On top of a robot arm's shoulder, a well gives access to a grease port. It needs a removable cover that keeps dust out and looks finished, since it is in full view.

- The well is 88 mm across and 20 mm deep, in a flat round boss of 125 mm.
- Twelve 8 mm screw holes on a 102 mm circle surround it and must be covered too.
- Two M4 threads, 9 mm deep, lie opposite each other on 104 mm, between those holes.
- Nothing may stand up that could snag a sleeve or a cable.
- Load: only a hand leaning on it.
- 120 a year, dry indoor use.

The screw holes reach out to 102 + 8 = 110 mm and the boss ends at 125 mm. A disc of 118 mm covers the holes with 4 mm to spare and leaves an even rim of 3.5 mm.

The disc is 4 mm thick. That is enough to sink two countersunk M4 heads 0.22 mm below the surface and still leave about 1.5 mm of metal under the cones. Two screws do, because the cap carries nothing but a hand, and the boss supports it all round.

Below the disc, a spigot of 87.8 mm, 2 mm deep, drops into the well. It centres the cap with 0.2 mm of play, so the rim stays even whatever the screws do.

Disc and spigot are turned together from 6061; the two holes are then drilled and countersunk. It is painted.

The part in CadQuery (millimetres):

```python
"""Shoulder cap."""

import cadquery as cq

CLEAR = {3: 3.4, 4: 4.5, 5: 5.5, 6: 6.6, 10: 11}
COUNTERSINK = 9.4
LEAD_IN = 0.5

CAP_D, CAP_T, CAP_SPIGOT, CAP_SCREWS = 118, 4, 88, [(104 / 2, 0), (-104 / 2, 0)]
SPIGOT_T = 2
SPIGOT_LEAD_IN = 0.45


def make_shoulder_cap():
    spigot = (
        cq.Workplane("XY")
        .circle((CAP_SPIGOT - 0.2) / 2)
        .extrude(SPIGOT_T)
        .faces("<Z")
        .edges()
        .chamfer(SPIGOT_LEAD_IN)
    )
    return (
        cq.Workplane("XY", origin=(0, 0, SPIGOT_T))
        .circle(CAP_D / 2)
        .extrude(CAP_T)
        .edges("%CIRCLE")
        .chamfer(LEAD_IN)
        .union(spigot)
        .faces(">Z")
        .workplane(origin=(0, 0, 0))
        .pushPoints(CAP_SCREWS)
        .cskHole(CLEAR[4], COUNTERSINK, 90)
    )


result = make_shoulder_cap()
```
